In a pulse-jet fogger, the combustion chamber is a stainless tube of 63.5 mm outside and 1.2 mm wall. The fuel mixture arrives through a coaxial neck of 28.575 mm outside and the same wall. This piece closes the chamber round the neck, gas-tight, and joins the two for good. The hot tube beyond weighs about 0.85 kg, and its far end slides in a support, so this joint holds it lengthwise. It glows, cools and shakes with every run. Yearly need: 100.

A flat ring does the job: it is laser-cut from 304 sheet and needs no forming tool, where a cone would have to be spun or turned. The same steel as both tubes welds easily and grows with them.

The outside is 63.5 mm, flush with the chamber, so the weld runs round an open outer corner. The bore is 26.175 mm, equal to the neck's inside. The neck therefore butts against the face and is welded from outside, with no step in the gas passage.

At 1.52 mm the ring is a little thicker than the 1.2 mm tubes, because a flat disc bends under pressure and weight where a tube only stretches.

The part in build123d (millimetres):

```python
"""Chamber end."""

from build123d import *

SPIDER_T = 1.52
CHAMBER_D = 63.5
HOT_WALL = 1.2
MIXER_D = 28.575
CUT = Mode.SUBTRACT


def rod(d, start, end, mode=Mode.ADD):
    way = Vector(end) - Vector(start)
    add(Solid.make_cylinder(d / 2, way.length, Plane(start, z_dir=way)), mode=mode)


def bore(d, start, end):
    rod(d, start, end, CUT)


outside = CHAMBER_D
inside = MIXER_D - 2 * HOT_WALL
z0 = 0
z1 = SPIDER_T

with BuildPart() as part:
    rod(outside, (0, 0, z0), (0, 0, z1))
    bore(inside, (0, 0, z0), (0, 0, z1))

result = part.part
```
